The cap closes the rear of a servo motor with built-in drive and gives off heat from its transistors. Its joint face is z = 0, positive outward; the motor may be mounted any way round.
- Mates with a housing bore of 74, to be sealed to IP65. The housing is 82 across, with a pad 48 wide and 43.2 above the axis.
- Four M4 screws at (±36, ±22), heads 7 across, driven from outside.
- A 3 mm dowel stands out 5 at (16.2, -37).
- Six transistors of 0.8 W lie with their faces at z = -10, in a row 40 long (y) and 6 wide, centred on (11.5, -3.5). A soft pad 42 × 6 × 2 goes between, to be squeezed to 1.5.
- Leads lie elsewhere up to z = -0.8.
- M5 screws pass the corners at (±31.8, ±31.8).
- No more than 23 long outside.
- Up to 40 °C ambient; 5,000 a year.

Heat must leave whichever way the motor lies, so the middle of the cap carries sixteen conical pins instead of straight fins. Air can then cross in both directions. They stand at a pitch of 10.8 mm, 6 mm thick at the foot, with 4° of draft for the die. Twelve short fins run out to the edges. Four L-shaped ones wrap round the screws and clear their heads. All end under a shallow dome, 23 mm above the joint.

The part is die-cast in A380, with a 3 mm plate. That is too thin for the dowel's 5.5 mm hole, so the hole runs up into the foot of an edge fin.

Inside, one rib reaches to z = -8.5, which leaves 1.5 mm to the transistors. Its face is 6.6 mm wide and takes the whole pad. The rest of the inside stays flat for the leads. The pilot is turned to 73.96 mm, with a groove for 1.5 mm cord, and the rib's face is machined to height.

CAD program (CadQuery, mm):

```python
"""Finned cap."""

import math
import cadquery as cq

JOINT_Z = 87
DRIVE_HOUSING_L = 49
BODY_L = 159
CAP_Z = JOINT_Z + DRIVE_HOUSING_L
HALF, CROWN_R = 41, 700
RELIEF, RELIEF_R, BEVEL_AT, EDGE_R = 26.5, 5, 38.4, 1.2
PAD_Y, PAD_HALF = 43.2, 24
SCREW_A, SCREW_B = 22, 36
CAP_SCREWS = [(SCREW_B, SCREW_A), (-SCREW_B, SCREW_A), (-SCREW_B, -SCREW_A), (SCREW_B, -SCREW_A)]
M4 = dict(d=4, pitch=0.7, core=3.3, clear=4.5, tap=12, drill=14.5, head=(7, 3.1))
MAIN_BORE = 74
PILOT_L, PILOT_PLAY = 5.5, 0.04
LEAD_L, LEAD_R = 1, 0.4
GROOVE_W = 2
GROOVE_DEPTH = 1.15
GROOVE_AT = 1.5
STOCK, GATE_STOCK = 0.5, 0.8
DOWEL_D, DOWEL_L, DOWEL_AT = 3, 10, (16.2, -37)
DOWEL_OUT = DOWEL_L / 2
DOWEL_HOLE = dict(d=DOWEL_D + 0.1, drill=DOWEL_OUT + 0.5)
SHIELD_Z = JOINT_Z
RING_IN = 33.5
POST_TOP = 13
CAP_T, CAP_DRAFT, DOME_R, ROOT_R = 3, 2.5, 165, 0.7
FIN_PITCH, FIN_W, FIN_DRAFT, FIN_IN = 10.8, 6, 4, 23.5
CORNER_FIN_X, CORNER_FIN_Y, CORNER_FIN_R = 23.2, (13.3, 17.7), (6, 9)
HEAT_RIB_W = 7.5
BOARD_T = 1.6
CONTROL_Z = SHIELD_Z + POST_TOP
STAND_OFF_L = 22
POWER_Z = CONTROL_Z + STAND_OFF_L + 2 * BOARD_T
FET_T = 0.8
FET_X = -3.5
FET_Y = 11.5
PAD_L = 42
PAD_T = 2
PAD_SQUEEZE = 0.5
HEAT_RIB_H = CAP_Z - POWER_Z - FET_T - PAD_T + PAD_SQUEEZE


def turned(point, angle):
    c, s = math.cos(math.radians(angle)), math.sin(math.radians(angle))
    return point[0] * c - point[1] * s, point[0] * s + point[1] * c


def lean(height, angle=3):
    return height * math.tan(math.radians(angle))


def section(points, at=(0, 0)):
    """A closed (radius, z) outline to revolve."""
    return cq.Workplane("XZ", origin=(*at, 0)).polyline(points).close()


def band(r0, r1, z0, z1):
    return section([(r0, z0), (r1, z0), (r1, z1), (r0, z1)])


def pilot(bore, face, way):
    """A pilot for that bore, from its lead-in back to the face that it stands on."""
    r, end = (bore - PILOT_PLAY) / 2, face + way * PILOT_L
    return [(r - LEAD_R, end), (r, end - way * LEAD_L), (r, face)]


def groove(bore, face, way):
    """The O-ring groove of a pilot: floor radius, outer radius, and its two walls."""
    return bore / 2 - GROOVE_DEPTH, bore / 2, *sorted((face + way * GROOVE_AT, face + way * (GROOVE_AT + GROOVE_W)))


def dowel_hole(at):
    """The blind hole that slips over a dowel, from z = 0 upward."""
    r, depth = DOWEL_HOLE["d"] / 2, DOWEL_HOLE["drill"]
    return section([(0, 0), (r, 0), (r, depth), (0, depth + lean(r, 20))], at).revolve()


def profile(z, inset=0):
    """The body's section: crowned sides, a pad, and corners relieved for the mounting screws."""
    wall, bevel, crown = RELIEF - EDGE_R, EDGE_R * 2 ** 0.5, CROWN_R - EDGE_R
    reach, pad_reach = BEVEL_AT + RELIEF - bevel, PAD_Y + PAD_HALF - bevel
    a = 45 - math.degrees(math.acos((reach + CROWN_R - HALF) / (crown * 2 ** 0.5)))
    x, y = turned((crown, 0), a)
    x += HALF - CROWN_R
    pad_x = PAD_Y - EDGE_R
    pad_y = pad_reach - pad_x

    # arcs: centre, radius (negative if hollow), and the directions of the outward normal at the ends
    side = [
        ((reach - wall, -wall), EDGE_R, -90, -45),
        ((x, -y), EDGE_R, -45, -a),
        ((HALF - CROWN_R, 0), CROWN_R, -a, a),
        ((x, y), EDGE_R, a, 45),
        ((reach - wall, wall), EDGE_R, 45, 90),
    ]
    pad = [
        ((pad_reach - wall, -wall), EDGE_R, -90, -45),
        ((pad_x, -pad_y), EDGE_R, -45, 0),
        ((pad_x, pad_y), EDGE_R, 0, 45),
        ((pad_reach - wall, wall), EDGE_R, 45, 90),
    ]
    relief = ((RELIEF + RELIEF_R, RELIEF + RELIEF_R), -RELIEF_R, 90, 0)

    arcs = []
    for k, arcs_of_side in enumerate((side, pad, side, side)):
        for centre, r, start, end in [*arcs_of_side, relief]:
            points = []
            for angle in (start, (start + end) / 2, end):
                dx, dy = turned((r - inset, 0), angle)
                points.append(turned((centre[0] + dx, centre[1] + dy), 90 * k))
            arcs.append(points)

    last = arcs[0][0]
    s = cq.Workplane("XY", origin=(0, 0, z)).moveTo(*last)
    for start, middle, end in arcs:
        if math.dist(last, start) > 1e-6:
            s = s.lineTo(*start)
        s = s.threePointArc(middle, end)
        last = end
    return s.close().val()


CAP_PILOT = pilot(MAIN_BORE, 0, -1)
HEAT_RIB_AT = (FET_Y, FET_X)


def corner_fins(height):
    """Four L-shaped fins, which wrap round the cap screws."""
    (low, high), (inner, outer), far = CORNER_FIN_Y, CORNER_FIN_R, HALF + 6
    wall = RELIEF - lean(CAP_T + GATE_STOCK, CAP_DRAFT) - 0.05
    return (
        cq.Workplane("XY", origin=(0, 0, CAP_T))
        .moveTo(CORNER_FIN_X + outer, low)
        .lineTo(far, low)
        .lineTo(far, high)
        .lineTo(wall + inner, high)
        .tangentArcPoint((wall, high + inner), relative=False)
        .lineTo(wall, far)
        .lineTo(CORNER_FIN_X, far)
        .lineTo(CORNER_FIN_X, low + outer)
        .tangentArcPoint((CORNER_FIN_X + outer, low), relative=False)
        .close()
        .extrude(height, taper=CAP_DRAFT)
        .mirror("YZ", union=True)
        .mirror("XZ", union=True)
    )


def cap_casting():
    """The die casting, with its turning stock; the die parts at the joint face."""
    height, rows, ring = BODY_L - CAP_Z, [(k - 1.5) * FIN_PITCH for k in range(4)], MAIN_BORE / 2 + STOCK
    top = height + 0.5
    outline = cq.Solid.makeLoft(
        [profile(-GATE_STOCK), profile(top, lean(top + GATE_STOCK, CAP_DRAFT))], True
    )
    fins = (
        cq.Workplane("XY", origin=(0, 0, CAP_T))
        .rarray(FIN_PITCH, FIN_PITCH, 4, 4)  # the pins in the middle
        .circle(FIN_W / 2)
        .pushPoints([(x, side * (FIN_IN + 12)) for x in rows for side in (1, -1)])
        .slot2D(24, FIN_W, 90)
        .pushPoints([(side * (FIN_IN + 12), y) for y in rows[1:3] for side in (1, -1)])
        .slot2D(24, FIN_W)
        .extrude(height - CAP_T + 1, taper=FIN_DRAFT)
    )
    dome = cq.Workplane("XY", origin=(0, 0, height + 0.1 - DOME_R)).sphere(DOME_R)
    body = (
        cq.Workplane("XY", origin=(0, 0, -GATE_STOCK))
        .box(100, 100, CAP_T + GATE_STOCK, centered=(True, True, False))
        .union(fins)
        .union(corner_fins(height - CAP_T))
        .edges(cq.selectors.BoxSelector((-49, -49, CAP_T - 0.1), (49, 49, CAP_T + 0.1), boundingbox=True))
        .fillet(ROOT_R)
        .intersect(cq.Workplane(obj=outline))
        .intersect(dome)
    )

    stock = section([(0, -GATE_STOCK), (ring, -GATE_STOCK), (ring - 0.2, -PILOT_L), (0, -PILOT_L)]).revolve()
    pocket = (
        section([(0, 0), (RING_IN - 0.4, 0), (RING_IN, -PILOT_L), (0, -PILOT_L)])
        .revolve()
        .edges(">Z")
        .fillet(1)
    )
    # the rib that takes the transistors' heat
    rib = (
        cq.Workplane("XY")
        .placeSketch(cq.Sketch().rect(HEAT_RIB_W, PAD_L + 1.5).vertices().fillet(1.5))
        .extrude(HEAT_RIB_H + STOCK, taper=3)
        .rotate((0, 0, 0), (1, 0, 0), 180)
        .translate((*HEAT_RIB_AT, 0))
    )
    return (
        body.union(stock)
        .cut(pocket)
        .union(rib)
        .edges(cq.selectors.BoxSelector((-30, -30, -0.1), (30, 30, 0.1), boundingbox=True))
        .fillet(ROOT_R)
    )


result = (
    cap_casting()
    .cut(section([(60, -PILOT_L), *CAP_PILOT, (60, 0)]).revolve())
    .cut(band(*groove(MAIN_BORE, 0, -1)).revolve())
    .cut(cq.Workplane("XY", origin=(0, 0, -HEAT_RIB_H)).rect(100, 100).extrude(-5))
    .cut(cq.Workplane("XY").pushPoints(CAP_SCREWS).circle(M4["clear"] / 2).extrude(CAP_T))
    .cut(dowel_hole(DOWEL_AT))
)
```
